The wiring room of a high-vacuum pump opens downward for assembly and for changing bearings. This part closes it. Heights are from the base's flat underside.

- Base: opening 120 mm across, flat face out to 186 mm, six M5 threads 11 mm deep on a 142 mm circle, the first at 30°.
- Inside, a sensor on the axis hangs 5.1 mm below the face; clipped wires hang about 3 mm below it, within 50 mm of the axis.
- Vacuum within, atmosphere (0.1 MPa) outside, with a static seal that can be renewed.
- The pump, up to 36 kg, is set down on this part, so nothing may project beneath it.
- Surroundings 0 to 40 °C.
- 400 a year, one per pump.

The cap has to hold off the atmosphere, clear the sensor and give the pump a flat foot. I turn it from 6061-T6 as a 156 mm disc, 12 mm thick at the rim.

A recess 120 mm across and 8 mm deep leaves 2.9 mm below the sensor; a flat disc would hit it. The remaining floor is 4 mm thick. Even if its edge could tilt freely, the stress is 1.24 × 0.1 × (60/4)² = 28 MPa, far below the alloy's yield.

The O-ring groove is in the cap's rim, 124 to 130.8 mm across, so it lies inside the screw circle and the screws need no seals. A 2.5 mm cord in 1.9 mm of depth is squeezed 24%.

Six 5.5 mm holes are counterbored 5.5 mm deep. The 5 mm screw heads then stay 0.5 mm above the floor.

The part in FreeCAD (millimetres):

```python
"""Bottom cap, way up as fitted: z = 0 is its underside, and the base's flat underside lies at z = BASE_Z."""

import math

import FreeCAD as App
import Part
from FreeCAD import Vector

EDGE = 0.3  # broken corners of turned pieces
CLEAR = {3: 3.4, 4: 4.5, 5: 5.5, 8: 9}
COUNTERBORE = {4: (7.5, 4.5), 5: (9, 5.5)}
GLAND = {2: (2.7, 1.5), 2.5: (3.4, 1.9), 3.5: (4.8, 2.7), 6: (8, 4.5)}  # O-ring cord: groove width, depth
BASE_Z = 12
WIRING_D = 120
CAP_D, CAP_FLOOR, CAP_HOLES, CAP_SEAL = 156, 4, (142, 6, 30), (124, 2.5)


def circle_of(holes):
    d, count, start = holes
    angles = [math.radians(start + i * 360 / count) for i in range(count)]
    return [Vector(d / 2 * math.cos(a), d / 2 * math.sin(a), 0) for a in angles]


def groove(inside, outside, depth):
    """A ring groove in a face, to be subtracted."""
    base = Vector(0, 0, -depth)
    return Part.makeCylinder(outside / 2, depth, base).cut(Part.makeCylinder(inside / 2, depth, base))


def gland(seal):
    width, depth = GLAND[seal[1]]
    return seal[0], seal[0] + 2 * width, depth


def rim(d, low, high, edge=0.8):
    """A flange's chamfered rim."""
    return [(d / 2 - edge, low), (d / 2, low + edge), (d / 2, high - edge), (d / 2 - edge, high)]


def turned(points):
    profile = Part.makePolygon([Vector(r, 0, z) for r, z in points + points[:1]])
    return Part.Face(profile).revolve(Vector(0, 0, 0), Vector(0, 0, 1), 360)


BOTTOM_CAP = [
    (0, 0),
    *rim(CAP_D, 0, BASE_Z),
    (WIRING_D / 2 + EDGE, BASE_Z),
    (WIRING_D / 2, BASE_Z - EDGE),
    (WIRING_D / 2, CAP_FLOOR),
    (0, CAP_FLOOR),
]

cap = turned(BOTTOM_CAP)
cap = cap.cut(groove(*gland(CAP_SEAL)).translated(Vector(0, 0, BASE_Z)))
for p in circle_of(CAP_HOLES):
    cap = cap.cut(Part.makeCylinder(CLEAR[5] / 2, BASE_Z, p))
    d, depth = COUNTERBORE[5]
    cap = cap.cut(Part.makeCylinder(d / 2, depth, p))

result = cap.removeSplitter()
Part.show(result)
```
